Middle housing of a robot joint, 60 mm outside. Depths run from its front face; 0° is a rim screw.
- Front ring: six 2.4 mm screw holes on a 56 mm circle from 0°; on 55.6 mm, a 2 mm dowel hole at 45° and a radial slot for a 2 mm dowel at 225°.
- Output bearing: 51 mm, rear face at 4.3.
- Fixed ring gear: collar 50.5 mm from 4.3 to 6.3, body 47.98 mm to 12.7. It passes on 18.8 N m. Three 2.04 mm grooves for 2 mm key pins, centred on a 47.8 mm circle from 60°; the partition's front face has the same three.
- Partition: rim 50.03 mm, 15.6 to 20.0. It holds the rotor's front bearing.
- Stator: 50 mm, 20.0 to 34.0, half-round 1.5 mm keyway at 340°.
- Rear plate: seats at 32.8, pilot 51.99 mm and 1.5 long; screw holes as at the front, 2 mm dowel at 105°. It holds the rotor's rear bearing, in line with the front one.
- A 3.5 x 0.3 mm flat cable passes outside the stator at 225°.
- 25 N m to the front ring. Indoors. 5,000 a year.

Two rotor bearings depend on this piece, so the partition's 50 mm seat and the rear plate's 52 mm register are bored in one chucking. It is turned from 6061-T6 tube and anodised outside its fits.

A 48 mm land stays in the middle. The ring gear's collar stops against it from the front, on a 1.5 mm step, and the partition from the rear, on a 1 mm step. Three half-round grooves are broached through the land for 2 mm key pins. 18.8 N m at 23.9 mm puts 260 N on each.

The wall is 4 mm at the rear register, so an M2 thread on the 56 mm circle keeps 1 mm on either side. Six are tapped 5.5 mm deep in each end, with reamed 2 mm dowel holes. The cable gets a groove milled from the rear to 26.1 mm radius, which leaves 3.9 mm of wall. A 1.5 mm half-round groove in the stator's seat takes its key.

CAD program (FreeCAD, mm):

```python
"""Barrel. Its front face is at z = 0 and its body below; angles run anticlockwise as seen from the front.

A name that ends in _AT is a depth behind the front ring's face, which lies 5.7 mm ahead of the barrel's: take off 5.7 for the depth in the barrel.
"""

import math
import FreeCAD as App
import Part
from FreeCAD import Vector

OUTER_D = 60
BARREL_AT = 5.7
REAR_PLATE_AT = 38.5
EDGE, LEAD_IN = 0.2, 0.3
RIM_PCD = 56
RIM_SCREWS = 6
M2 = 2
RIM_THREAD_DEPTH = 5.5
PITCH = {1.6: 0.35, 2: 0.4, 2.5: 0.45, 3: 0.5}
DOWEL_D, DOWEL_DEPTH, DOWEL_PCD = 2, 3.5, 55.6
RING_HOLE_ANGLE, RING_SLOT_ANGLE, REAR_DOWEL_ANGLE = 45, 225, 105
FRONT_DOWEL_ANGLES = RING_HOLE_ANGLE, RING_SLOT_ANGLE
REGISTER_D, REGISTER_AT = 52, 36.8  # centres the rear plate; bored in one chucking with the partition's seat
MAIN_D = 51
MAIN_W = 5
MAIN_AT = 5
GLUE = 0.04
OUT_RING_D = 48
COLLAR_W = 2
KEY_D = 2
KEY_PCD = 47.8
KEY_ANGLE = 60
KEYS = 3
IN_KEY_D = 1.5
PARTITION_AT = 21.3
PARTITION_D = 50
STATOR_AT = 25.7
STATOR_D = 50
STATOR_KEY_PCD, STATOR_KEY_ANGLE, STATOR_KEY_AT = 50.2, 340, 32.7  # the keyway lies behind a tooth
CABLE_ANGLE = 225
CABLE_GROOVE_R, CABLE_GROOVE_L, CABLE_GROOVE_ROUND = 26.1, 8, 4
MAIN_END_AT = MAIN_AT + MAIN_W
COLLAR_END_AT = MAIN_END_AT + COLLAR_W
UP = Vector(0, 0, 1)
FLIP = App.Placement(Vector(), App.Rotation(Vector(1, 0, 0), 180))


def polar(radius, angle):
    return radius * math.cos(math.radians(angle)), radius * math.sin(math.radians(angle))


def spread(count, first=0):
    return [first + 360 * k / count for k in range(count)]


def on_circle(pcd, angles, z=0):
    """Places on a pitch circle, each with its x axis pointing outward."""
    return [App.Placement(Vector(*polar(pcd / 2, a), z), App.Rotation(UP, a)) for a in angles]


def from_behind(pcd, angles, z):
    return [spot * FLIP for spot in on_circle(pcd, angles, z)]


def half_section(corners, front=0):
    """The face of a turned piece, from corners (diameter, depth), with a chamfer as a third size."""
    points = [Vector(d / 2, 0, front - depth) for d, depth, *_ in corners]
    outline = []
    for i, (d, depth, *size) in enumerate(corners):
        if size:
            for neighbour in (points[i - 1], points[(i + 1) % len(points)]):
                outline.append(points[i] + (neighbour - points[i]).normalize() * size[0])
        else:
            outline.append(points[i])
    return Part.Face(Part.makePolygon(outline + outline[:1]))


def turned(corners, front=0):
    return half_section(corners, front).revolve(Vector(), UP, 360)


def dowel_hole(d, depth):
    """A reamed hole with a lead-in, down from the origin."""
    return turned([(0, 0), (d + 2 * EDGE, 0), (d, EDGE), (d, depth), (0, depth)])


def tapped_hole(d, depth):
    """A blind thread with a chamfered mouth, drilled two pitches deeper."""
    drill_d, drill_depth = d - PITCH[d], depth + 2 * PITCH[d]
    return turned([(0, 0), (d + 2 * EDGE, 0), (d, EDGE), (d, depth), (drill_d, depth), (drill_d, drill_depth), (0, drill_depth)])


def cross_slot(z, radius, angle, length, width):
    """The face of a straight round-ended slot, square to the radius."""
    r, h = width / 2, (length - width) / 2
    a, b, c, d = Vector(r, -h, 0), Vector(r, h, 0), Vector(-r, h, 0), Vector(-r, -h, 0)
    outline = Part.Wire([
        Part.LineSegment(a, b).toShape(),
        Part.Arc(b, Vector(0, h + r, 0), c).toShape(),
        Part.LineSegment(c, d).toShape(),
        Part.Arc(d, Vector(0, -h - r, 0), a).toShape()])
    spot = on_circle(2 * radius, [angle], z)[0]
    return Part.Face(outline).transformed(spot.toMatrix())


rear = BARREL_AT - REAR_PLATE_AT
barrel = turned([
    (MAIN_D, BARREL_AT, LEAD_IN), (OUTER_D, BARREL_AT, EDGE), (OUTER_D, REAR_PLATE_AT, LEAD_IN), (REGISTER_D, REAR_PLATE_AT, EDGE), (REGISTER_D, REGISTER_AT),
    (STATOR_D + GLUE, REGISTER_AT, LEAD_IN), (STATOR_D + GLUE, STATOR_AT), (PARTITION_D, STATOR_AT - LEAD_IN), (PARTITION_D, PARTITION_AT),
    (OUT_RING_D, PARTITION_AT), (OUT_RING_D, COLLAR_END_AT, LEAD_IN), (MAIN_D, COLLAR_END_AT)], BARREL_AT)

cuts = [Part.makeCylinder(KEY_D / 2, -rear, spot.Base, -UP) for spot in on_circle(KEY_PCD, spread(KEYS, KEY_ANGLE))]
cuts.append(Part.makeCylinder(IN_KEY_D / 2, REAR_PLATE_AT - STATOR_KEY_AT, Vector(*polar(STATOR_KEY_PCD / 2, STATOR_KEY_ANGLE), rear), UP))
groove = cross_slot(rear, CABLE_GROOVE_R - CABLE_GROOVE_ROUND / 2, CABLE_ANGLE, CABLE_GROOVE_L, CABLE_GROOVE_ROUND)
cuts.append(groove.extrude(UP * (REAR_PLATE_AT - PARTITION_AT)))
for spot in on_circle(RIM_PCD, spread(RIM_SCREWS)) + from_behind(RIM_PCD, spread(RIM_SCREWS), rear):
    cuts.append(tapped_hole(M2, RIM_THREAD_DEPTH).transformed(spot.toMatrix()))
for spot in on_circle(DOWEL_PCD, FRONT_DOWEL_ANGLES) + from_behind(DOWEL_PCD, [REAR_DOWEL_ANGLE], rear):
    cuts.append(dowel_hole(DOWEL_D, DOWEL_DEPTH).transformed(spot.toMatrix()))

result = barrel.cut(cuts).removeSplitter()
Part.show(result)
```
